- Carries the mattress across a care bed's hinged deck sections. Each section has several, 92 to 118 mm apart.
- The deck is 1,370 mm wide, including a 3 mm edge strip across the slats' ends on each side.
- Slats lie on two beams, each 20 mm wide. From the bed's middle these are at ±230, ±256 or ±390 mm, depending on the section.
- Some slats also land on rubber buffers with a 25 mm face, at ±673 mm.
- Worst load: the user sits on the deck's edge, 3 kN over three slats, so 1 kN on each, centred 130 mm in from its end. Dropping down hard makes it 1.3 times that for a moment.
- Every millimetre of height raises the lowest deck position.
- 4,500 a year; wiped down with disinfectant.

The edge load decides this part. Its centre is 552 mm from the middle and the nearest beam at 230, so the slat is a cantilever of about 320 mm with 320 Nm at the beam.

Height is scarce, so I lay a 40 x 20 mm tube flat. With a 1.5 mm wall its section modulus is about 1,100 mm³, and the stress about 290 MPa. Ordinary S235 would yield, so it is S355. Dropping down hard would make it about 380 MPa, past S355's yield too, unless the buffers and edge strips carry part of the load. That is to be tested. The 40 mm width also covers the buffers' faces.

Each slat is sawn square to 1,364 mm, which leaves room for both edge strips. The strips are welded on and close the tube, so a 4 mm hole in the underside, 60 mm from one end, lets the air out. It is powder-coated with its section.

The model, in OpenSCAD:

```openscad
// Slat.

$fn = 96;

MATTRESS_W = 1370;
SLAT = [40, 20, 1.5];
RIM_T = 3;
VENT = 4;
SLAT_L = MATTRESS_W - 2 * RIM_T;

half = SLAT_L / 2;

module rounded_rect(size, r) {
    offset(r) offset(delta = -r) square(size, center = true);
}

// Rectangular tube along x; holes below go through the lower wall only; each is [x, diameter].
module tube(section, start, end, below = []) {
    wide = section[0];
    high = section[1];
    wall = section[2];

    difference() {
        translate([start, 0, 0])
            rotate([90, 0, 90])
                linear_extrude(end - start)
                    difference() {
                        rounded_rect([wide, high], 2 * wall);
                        rounded_rect([wide - 2 * wall, high - 2 * wall], wall);
                    }
        for (hole = below)
            translate([hole[0], 0, -high])
                cylinder(h = high, d = hole[1]);
    }
}

tube(SLAT, -half, half, below = [[half - 60, VENT]]);
```
